A dial is clamped on its spindle by an M6 knob, and this part lies between the two so that a dial slipping under a hard twist, which drags on it with up to 1.3 N m, cannot turn the knob loose. Outward from the floor of a recess in the dial, 16.5 mm across and 1.5 mm deep around a 10 mm bore, the spindle is 8 mm in diameter with two flats 6.5 mm apart that end at 2.5 mm, and a wave washer 12 mm across and then the knob press from outside. To set zero the knob is slackened by one turn, 1 mm, and the part must not turn on the spindle meanwhile; it is handled in a dry room, and 100 are needed a year.

The part has to turn with the spindle and never with the dial, so its hole copies the spindle's two flats: 8.2 mm across and 6.7 mm over the flats, 0.2 mm larger than the spindle so that it slides on freely.

Thickness is the size that matters. The flats end 2.5 mm above the recess's floor, so a washer thinner than that would let the knob press on the spindle and leave the dial loose. At 3 mm it stands 0.5 mm clear of them. With the knob one turn slack, 1.5 mm of flat is still engaged and the washer still lies 0.5 mm deep in its recess.

A drag of 1.3 N m puts about 1,300 / 4.66 = 280 N on each flat, spread over 2.5 mm of height. Stainless 304 carries this and does not rust under the operator's fingers. The outline is flat, so it is laser cut from 3 mm sheet and tumbled. At 16 mm outside it has 0.25 mm of room all round.

The model, in build123d:

```python
"""Keyed washer."""

from build123d import *

KEY_D = 8
KEY_FLATS = 6.5
KEYED_D, KEYED_T, KEYED_PLAY = 16, 3, 0.2  # this washer keeps a slipping dial from undoing the knob
UP = (Align.CENTER, Align.CENTER, Align.MIN)
CUT = Mode.SUBTRACT


def rod(d, z0, z1, mode=Mode.ADD):
    with Locations((0, 0, min(z0, z1))):
        Cylinder(d / 2, abs(z1 - z0), align=UP, mode=mode)


with BuildPart() as washer:
    rod(KEYED_D, 0, KEYED_T)
    with BuildSketch():
        Circle((KEY_D + KEYED_PLAY) / 2)
        Rectangle(KEY_FLATS + KEYED_PLAY, KEYED_D, mode=Mode.INTERSECT)
    extrude(amount=KEYED_T, mode=CUT)

result = washer.part
```
